Needed 300 times a year, this is the first driven gear behind the motor of a stair-climbing truck, running in grease. The motor's pinion has 12 teeth of module 1, shifted by +0.3 module and 11 mm wide; it turns at 2,000 rpm with 0.95 N m, 1.5 at peak, at a centre distance of 36 mm, and the stage must reduce 5:1. The gear sits on a shaft seat 12.02 mm in diameter and 12 mm long, between a 13.5 mm shoulder, its edge chamfered by 0.37 mm, and a bearing, with a 4 x 4 x 10 mm parallel key, inside a round pocket of 65 mm.

A 5:1 ratio on 12 teeth means 60 teeth. They are shifted by −0.3 module, so the centres stay at 36 mm. The outside diameter comes to 61.4 mm, which clears the 65 mm pocket by 1.8 mm all round.

Tooth load is light: 1.5 / 0.006 = 250 N. Over a 10 mm face at module 1, with a form factor near 3, that is about 75 MPa. Wear against a small steel pinion at 2,000 rpm decides the material instead, so it is 16MnCr5, hobbed and case-hardened.

The 10 mm width lies within the pinion's 11 mm and leaves 2 mm to the bearing. The gear is a plain disc without hub or web holes.

The keyway is broached before hardening and the bore ground to 12 mm after it, for 0.02 mm of press on the seat. The press holds the gear in its place and the key secures the torque. The bore's chamfers are only 0.2 mm: at 0.5 mm they would open it to 13 mm, and the gear's face would miss the shoulder, which is flat only out to 12.76 mm, by 0.12 mm all round. 0.2 mm gives a seat 0.18 mm wide and still leads the bore onto the shaft. Both ends have it, so the gear can go on either way round.

CAD program (build123d, mm):

```python
"""Fast gear."""

import math
from build123d import *

LEAD = 0.5  # chamfer of the blank's outer edges
BORE_LEAD = 0.2  # lead-in chamfer at both ends of the bore; the shaft's shoulder is flat only out to 12.76
FAST = (1, 12, 60)
SHIFT, BACKLASH = 0.3, 0.08  # in modules
FAST_GEAR_W = 10
FAST_BORE = 12
FAST_KEY = (4, 4, 10)
KEY_DEPTH = {4: (2.5, 1.8), 6: (3.5, 2.8), 8: (4, 3.3)}  # DIN 6885: in the shaft, in the hub
WEB_HOLES, WEB_HOLE_D = 5, 18


def polar(r, angle, about=(0, 0)):
    return about[0] + r * math.cos(math.radians(angle)), about[1] + r * math.sin(math.radians(angle))


def bearing_to(a, b):
    return math.degrees(math.atan2(b[1] - a[1], b[0] - a[0]))


def tip_d(module, teeth, shift):
    return module * (teeth + 2 + 2 * shift)


def tangents(circles):
    """For each circle (x, y, r) of a loop, the way in which the line to the next one leaves it; r < 0 is a hollow."""
    return [bearing_to(a, b) + math.degrees(math.asin((a[2] - b[2]) / math.dist(a[:2], b[:2])))
            for a, b in zip(circles, [*circles[1:], circles[0]])]


def wrap(*circles):
    """The face inside a band laid anticlockwise round circles (x, y, r)."""
    ways, edges = tangents(circles), []
    for k, (x, y, r) in enumerate(circles):
        come, go, after = ways[k - 1], ways[k], circles[(k + 1) % len(circles)]
        sweep = (go - come) % 360 - 360 * (r < 0)
        if r:
            edges.append(Edge.make_three_point_arc(*(polar(r, come - 90 + sweep * f, (x, y)) for f in (0, 0.5, 1))))
        edges.append(Edge.make_line(polar(r, go - 90, (x, y)), polar(after[2], go - 90, after[:2])))
    return Face(Wire(edges))


def corner(before, at, after, r):
    """The circle that rounds a corner, as wrap takes it."""
    come = bearing_to(before, at)
    turn = (bearing_to(at, after) - come + 180) % 360 - 180
    return (*polar(r / math.cos(math.radians(turn / 2)), come + turn / 2 + math.copysign(90, turn), at[:2]), math.copysign(r, turn))


def outline(*corners):
    """The face inside corners (x, y) or (x, y, radius)."""
    area = sum(a[0] * b[1] - a[1] * b[0] for a, b in zip(corners, [*corners[1:], corners[0]]))
    corners = corners if area > 0 else corners[::-1]
    return wrap(*(corner(corners[k - 1], c, corners[(k + 1) % len(corners)], c[2] if len(c) > 2 else 0) for k, c in enumerate(corners)))


def stepped(steps, inside=False, lead=LEAD):
    """The (radius, z) line of a stepped shaft or bore, its standing corners chamfered."""
    way, z, line = -1 if inside else 1, steps[0], []
    radii = [None, *(d / 2 for d, _ in steps[1:]), None]
    for k, (d, end) in enumerate(steps[1:], 1):
        a, b = (lead if other is None else max(0, min(lead, way * (d / 2 - other) / 2)) for other in (radii[k - 1], radii[k + 1]))
        a, b = (min(c, (end - z) * 0.4) for c in (a, b))
        line += [(d / 2 - way * a, z)] * bool(a) + [(d / 2, z + a), (d / 2, end - b)] + [(d / 2 - way * b, end)] * bool(b)
        z = end
    return line


def half_section(outer, inner=None):
    """The face to revolve about Z, between two (radius, z) lines."""
    return Plane.XZ * outline(*outer, *(inner or [(0, outer[0][1]), (0, outer[-1][1])])[::-1])


def ring(steps, bore, lead=LEAD):
    """The outer and the inner line of a turned ring."""
    return stepped(steps, lead=lead), stepped((steps[0], (bore, steps[-1][1])), True, BORE_LEAD)


def keyway_to(key, bore):
    return bore / 2 + KEY_DEPTH[key[0]][1]


def keyway(key, bore):
    return outline((0, -key[0] / 2), (keyway_to(key, bore), -key[0] / 2), (keyway_to(key, bore), key[0] / 2), (0, key[0] / 2))


def teeth(module, count, shift):
    """The outline of a 20 degree involute gear with a tooth on +X; the tips stand a little over the blank."""
    pitch, pressure = module * count / 2, math.radians(20)
    base, root, tip = pitch * math.cos(pressure), pitch + module * (shift - 1.25), pitch + module * (shift + 1.05)
    involute = lambda a: math.tan(a) - a
    half = lambda r: math.degrees((math.pi / 2 + 2 * shift * math.tan(pressure) - BACKLASH) / count + involute(pressure) - involute(math.acos(min(base / r, 1))))
    foot, edges = max(base, root + 0.3 * module), []
    flank = [(r, half(r)) for r in (foot, (foot + tip) / 2, tip)]
    heel = (root, half(foot) + math.degrees(0.2 * module / root))
    for k in range(count):
        at = lambda point, side, step=0: polar(point[0], 360 * (k + step) / count + side * point[1])
        edges += [Edge.make_line(at(heel, -1), at(flank[0], -1)), Edge.make_three_point_arc(*(at(p, -1) for p in flank)),
                  Edge.make_line(at(flank[2], -1), at(flank[2], 1)), Edge.make_three_point_arc(*(at(p, 1) for p in flank[::-1])),
                  Edge.make_line(at(flank[0], 1), at(heel, 1)), Edge.make_line(at(heel, 1), at(heel, -1, 1))]
    return Face(Wire(edges))


def tooth_gaps(module, count, shift):
    return Face(Wire.make_circle(tip_d(module, count, shift) / 2 + module), [teeth(module, count, shift).outer_wire()])


def web_holes(circle):
    return [polar(circle, 180 + 360 * k / WEB_HOLES) for k in range(WEB_HOLES)] if circle else []


def make_gear(stage, steps, bore, key, hole_circle):
    with BuildPart() as p:
        revolve(half_section(*ring(steps, bore)), Axis.Z)
        extrude(keyway(key, bore), amount=steps[-1][1], mode=Mode.SUBTRACT)
        for at in web_holes(hole_circle):
            with Locations(at):
                Hole(WEB_HOLE_D / 2)
        extrude(tooth_gaps(stage[0], stage[2], -SHIFT), amount=steps[1][1], mode=Mode.SUBTRACT)
    return p.part


FAST_GEAR = (FAST, (0, (tip_d(FAST[0], FAST[2], -SHIFT), FAST_GEAR_W)), FAST_BORE, FAST_KEY, 0)

result = make_gear(*FAST_GEAR)
```
